We need the plate that bolts an electric actuator by its rear end to a machine. Take the actuator's axis as datum, with the motor standing toward -x.

The machine has four M6 threads, 32 mm apart in x and 64 mm in y (ISO 15552 MF2), and a flat face that nothing may stand out against. The actuator's end is a cross with arms 19 mm wide, on a 46.5 mm square. A boss of 29.9 mm, 3 mm high, centres it. Four M6 threads lie on a 32.5 mm square; they start 3.7 mm behind the cross's face and end at 16.7 mm. On the motor's side a lid begins 23.9 mm from the axis, and the plate must not cover it.

The actuator pushes and pulls by turns, with 1,345 N at worst. It works indoors, with some splashing. 800 a year.

The plate must hold a reversing pull and keep every screw head below the machine's face. I mill it from mild steel flat bar, 80 x 45 x 10 mm, and have it zinc plated, 8 µm thick. Blackening would be too weak for the splashing: blackened steel rusts once its oil is washed off. The zinc takes only 0.016 mm of the boss's 0.1 mm play. At 45 mm wide it stays clear of the lid.

A 30 mm hole takes the boss. At this hole only 15 mm of width is left. Half the pull at a lever of 15.75 mm gives 10,600 N mm, and 10,600 / 250 = 42 N/mm², far below the steel's 235.

The actuator's four screws sit in 11 mm counterbores, 6.5 mm deep. A low head of 4 mm on a wedge-locking washer pair of 1.8 mm stays 0.7 mm below the face. Only 3.5 mm of plate is clamped, so the screws stretch little, and I don't trust friction alone against the reversing load. The counterbores leave 0.75 mm of wall at the plate's edge, which carries nothing. The machine's screws pass through 7 mm holes.

The model, in OpenSCAD:

```openscad
// Rear flange, zinc plated 0.008 mm thick; the sizes are those before plating.

$fn = 96;

BOLT_SQUARE = 32.5;  // ISO 15552 size 32: four M6
PILOT_D = 30;  // ISO 15552 size 32: pilot
CLEARANCE = 6.6;  // M6
EDGE = 0.4;
LEAD_IN = 0.5;
FLANGE_W = 45;
FLANGE_L = 80;
FLANGE_T = 10;
FLANGE_HOLE_D = 7;
FLANGE_HOLES = [32, 64];
FLANGE_SINK_D = 11;
FLANGE_SINK = 6.5;
eps = 0.01;

// Four places on a rectangle.
module grid(w, h) {
    for (i = [-1, 1], j = [-1, 1])
        translate([i * w / 2, j * h / 2, 0])
            children();
}

// A bore from z = 0 upward with both mouths chamfered.
module through_hole(d, length, lead_in = LEAD_IN) {
    r = d / 2;
    mouth = r + lead_in;
    rotate_extrude()
        polygon([
            [0, -eps], [mouth, -eps], [mouth, 0], [r, lead_in],
            [r, length - lead_in], [mouth, length],
            [mouth, length + eps], [0, length + eps]
        ]);
}

// A block on z = 0 with the rims of its top and bottom chamfered.
module chamfered_block(w, l, t, edge) {
    hull() {
        translate([-w / 2, -l / 2, edge])
            cube([w, l, t - 2 * edge]);
        translate([-w / 2 + edge, -l / 2 + edge, 0])
            cube([w - 2 * edge, l - 2 * edge, t]);
    }
}

difference() {
    chamfered_block(FLANGE_W, FLANGE_L, FLANGE_T, EDGE);
    through_hole(PILOT_D, FLANGE_T);
    grid(FLANGE_HOLES[0], FLANGE_HOLES[1])
        translate([0, 0, -eps])
            cylinder(d = FLANGE_HOLE_D, h = FLANGE_T + 2 * eps);
    grid(BOLT_SQUARE, BOLT_SQUARE)
        translate([0, 0, -eps]) {
            cylinder(d = CLEARANCE, h = FLANGE_T + 2 * eps);
            cylinder(d = FLANGE_SINK_D, h = FLANGE_SINK + eps);
        }
}
```
